One crank sits at each end of the toy's hip shaft. It moves the other limbs and is also the shaft's bearing. All positions are distances from the car's middle plane.

The shaft is a 5 mm steel hexagon with corners pointing level, front and rear. The gearbox wall, 20 to 21.5 mm, has an 8.2 mm hole for the bearing. Clutch parts end at 19.7 mm and push outward with up to 60 N. The leg's knuckle, pinned on the shaft, starts at 29.65 mm.

Links hang on a pin 11.5 mm from the shaft's axis, 60° above level toward the rear: one at 24.6 to 26.8 mm on both sides, another at 22 to 24.2 mm on the right only. Their eyes are 3.85 mm. As the toy starts to rear, the inner one pulls along a line 7.95 mm from the shaft's axis.

If a limb is held, the shaft gives 0.29 N·m, or 0.48 if its clutch runs dry. A 70 N pull on a leg, 87 mm from the shaft, tilts the shaft in its two bearings. We would like one part for both sides: 400,000 a year.

Moulded in acetal, the crank can run in the gearbox wall without a bush. Its 8 mm journal takes the tilting load: 6.1 N·m over 41.5 mm between bearings is 147 N, or about 12 MPa on 8 x 1.5 mm.

The arm is 2.4 mm thick and lies outboard of both links, from 27.2 to 29.6 mm. Its 3.6 mm peg points inward through them. The worst case is the inner link taking everything as the toy starts to rear: 0.48 N·m/7.95 mm = 60 N, 4.1 mm from the peg's root, which bends it with 54 MPa. Acetal yields at about 65 MPa, so the peg holds, but with only a fifth to spare if the clutch runs dry; greased, it sees 33 MPa.

The hexagonal socket is 4.92 mm across flats, so it presses onto the bar. The peg stands in line with one of its corners. With corners every 60°, the same moulding fits both ends at the right angle.

The crank fills the space from 19.7 to 29.6 mm, so the clutch's push passes straight on to the pinned knuckle and doesn't rely on the press fit.

The part in build123d (millimetres):

```python
"""Hip crank. Pressed on the hip shaft and backed by the knuckle: its journal runs in the gearbox wall, its peg drives the links.
z is the distance from the car's middle plane. The peg is drawn on the x axis; in the car it stands 60° above level."""

import math
from build123d import *

DRAFT = 1
GEARBOX_W = 21.5
OUTER_LAYER = (27.2, 29.6)
CRANK_R = 11.5
CRANK_PEG_D = 3.6
HIP_HEX = 5
JOURNAL_D = 8
JOURNAL_W = 19.7


def plan(z):
    return Plane.XY.offset(z)


def polar(centre, radius, angle):
    return centre[0] + radius * math.cos(math.radians(angle)), centre[1] + radius * math.sin(math.radians(angle))


def bearing(a, b):
    """The direction from a to b, in degrees."""
    return math.degrees(math.atan2(b[1] - a[1], b[0] - a[0]))


def shrunk(points, by):
    """The outline moved inward, its corner radii with it."""
    spots = [Vector(p[0], p[1]) for p in points]
    hand = math.copysign(1, sum(a.cross(b).Z for a, b in zip(spots, spots[1:] + spots[:1])))
    moved = []
    for k, p in enumerate(points):
        before, after = (spots[k] - spots[k - 1]).normalized(), (spots[(k + 1) % len(spots)] - spots[k]).normalized()
        spot = spots[k] + Vector(0, 0, hand).cross(before + after) * (by / (1 + before.dot(after)))
        radius = p[2] if len(p) > 2 else 0
        moved.append((spot.X, spot.Y, radius and max(radius - by * hand * math.copysign(1, before.cross(after).Z), 0.3)))
    return moved


def rounded(points, radius):
    return [(*p[:2], p[2] if len(p) > 2 else radius) for p in points]


def height(level, point):
    return level(*point[:2]) if callable(level) else level


def outline(view, level, points):
    """A sketch with rounded corners. The level is a number, or a function of the point for a slanted plane."""
    spots = [view(height(level, p)).from_local_coords((p[0], p[1])) for p in points]
    count, corners = len(spots), []
    ways = [(spots[(k + 1) % count] - spots[k]) for k in range(count)]
    halves = [math.radians(ways[k - 1].get_angle(ways[k])) / 2 for k in range(count)]
    reach = [(p[2] if len(p) > 2 else 0) * math.tan(half) for p, half in zip(points, halves)]
    room = [0.95 * ways[k].length / max(reach[k] + reach[(k + 1) % count], 1e-9) for k in range(count)]
    for k in range(count):
        back, before, after = reach[k] * min(1, room[k - 1], room[k]), ways[k - 1].normalized(), ways[k].normalized()
        corners.append((spots[k] - before * back, before, spots[k] + after * back))
    edges = []
    for (start, way, end), following in zip(corners, corners[1:] + corners[:1]):
        if (end - start).length > 1e-6:
            edges.append(Edge.make_tangent_arc(start, way, end))
        edges.append(Edge.make_line(end, following[0]))
    return Face(Wire(edges))


def block(view, points, a, b, top=None, r=0, edge=0, draft=DRAFT, wall=0):
    """A drafted body from level a to level b, which ends in the outline top and an edge radius. With wall: the room inside it."""
    points = rounded(points, r)
    deep = max((height(b, p) - height(a, p) for p in points), key=abs)
    top = rounded(top, r) if top else shrunk(points, abs(deep) * math.tan(math.radians(draft)))
    end, way = b, math.copysign(1, deep)
    if wall:
        top = shrunk([tuple(v + (u - v) * wall / abs(deep) for u, v in zip(p, q)) for p, q in zip(points, top)], wall)
        points, end = shrunk(points, wall), lambda u, v: height(b, (u, v)) - way * wall
    lid = outline(view, end, top)
    body = Solid.make_loft([outline(view, a, points).outer_wire(), lid.outer_wire()], ruled=True)
    if edge and not wall:
        body = body.fillet(edge, min(body.faces(), key=lambda f: (f.center() - lid.center()).length).edges())
    return body


def prism(view, points, a, b, r=0):
    """A body of one outline, for low features and for trimming."""
    return Solid.extrude(outline(view, a, rounded(points, r)), view(0).z_dir * (b - a))


def post(view, at, d, a, b, draft=DRAFT, end=None):
    """A round boss or hole of diameter d at level a, which narrows toward level b."""
    end = end or d - 2 * abs(b - a) * math.tan(math.radians(draft))
    base = Plane(view(a).from_local_coords(tuple(at[:2])), x_dir=view(a).x_dir, z_dir=view(a).z_dir * math.copysign(1, b - a))
    return Solid.make_cylinder(d / 2, abs(b - a), base) if abs(end - d) < 1e-6 else Solid.make_cone(d / 2, end / 2, abs(b - a), base)


def bore(view, at, d, a, b):
    return post(view, at, d, a, b, draft=0)


def peg(view, at, d, a, b, lead=0.4):
    """A round peg from level a to its chamfered end at level b."""
    return turned(view, at, [(0, a), (d / 2, a), (d / 2, b - math.copysign(lead, b - a)), (d / 2 - lead, b), (0, b)])


def link_outline(view, level, *eyes):
    """The sketch that wraps round eyes (u, v, radius), given anticlockwise."""
    plane, count = view(level), len(eyes)
    turns = [bearing(a, b) - math.degrees(math.acos((a[2] - b[2]) / math.dist(a[:2], b[:2]))) for a, b in zip(eyes, eyes[1:] + eyes[:1])]
    edges = []
    for k, eye in enumerate(eyes):
        sweep = (turns[k] - turns[k - 1]) % 360
        arc = [plane.from_local_coords(polar(eye, eye[2], turns[k - 1] + sweep * f)) for f in (0, 0.5, 1)]
        following = eyes[(k + 1) % count]
        edges += [Edge.make_three_point_arc(*arc), Edge.make_line(arc[2], plane.from_local_coords(polar(following, following[2], turns[k])))]
    return Face(Wire(edges))


def plate(view, a, b, *eyes, inset=0):
    """A flat link round its eyes; with inset its far face is smaller."""
    if not inset:
        return Solid.extrude(link_outline(view, a, *eyes), view(0).z_dir * (b - a))
    return Solid.make_loft([link_outline(view, a, *eyes).outer_wire(), link_outline(view, b, *[(u, v, r - inset) for u, v, r in eyes]).outer_wire()], ruled=True)


def turned(view, at, profile):
    """A body of revolution from (radius, level[, corner radius]) about the normal through a point of the view."""
    base = view(0)
    centre = base.from_local_coords(tuple(at[:2]))
    section = outline(lambda _: Plane(centre, x_dir=base.x_dir, z_dir=-base.y_dir), 0, profile)
    return Solid.revolve(section, 360, Axis(centre, base.z_dir))


HIP_RUN = round(HIP_HEX / math.cos(math.radians(30)) + 0.1, 1)  # the width over the hexagon's corners, with a little play; it sizes the socket's lead-in
HEX_GRIP = HIP_HEX - 0.08


def hexagon(view, at, flats, a, b, draft=0):
    points = [polar(at, flats / math.sqrt(3), 60 * k) for k in range(6)]
    return block(view, points, a, b, draft=draft) if draft else prism(view, points, a, b)


def hex_mouth(level, way):
    """The lead-in of a socket for the hip shaft."""
    return post(plan, (0, 0), HIP_RUN + 0.3, level, level + way * 0.8, end=HIP_HEX - 0.4)


with BuildPart() as crank:
    add([plate(plan, *reversed(OUTER_LAYER), (0, 0, 4.9), (CRANK_R, 0, 3.05), inset=0.05), post(plan, (0, 0), 9.2, OUTER_LAYER[0] + 1, GEARBOX_W + 0.2),
         bore(plan, (0, 0), JOURNAL_D, JOURNAL_W, GEARBOX_W + 1), peg(plan, (CRANK_R, 0), CRANK_PEG_D, OUTER_LAYER[0] + 1, GEARBOX_W + 0.2)])
    add([hexagon(plan, (0, 0), HEX_GRIP, GEARBOX_W, OUTER_LAYER[1] + 1), hexagon(plan, (0, 0), HEX_GRIP, GEARBOX_W, JOURNAL_W, -DRAFT), hex_mouth(JOURNAL_W, 1)],
        mode=Mode.SUBTRACT)

result = crank.part
```
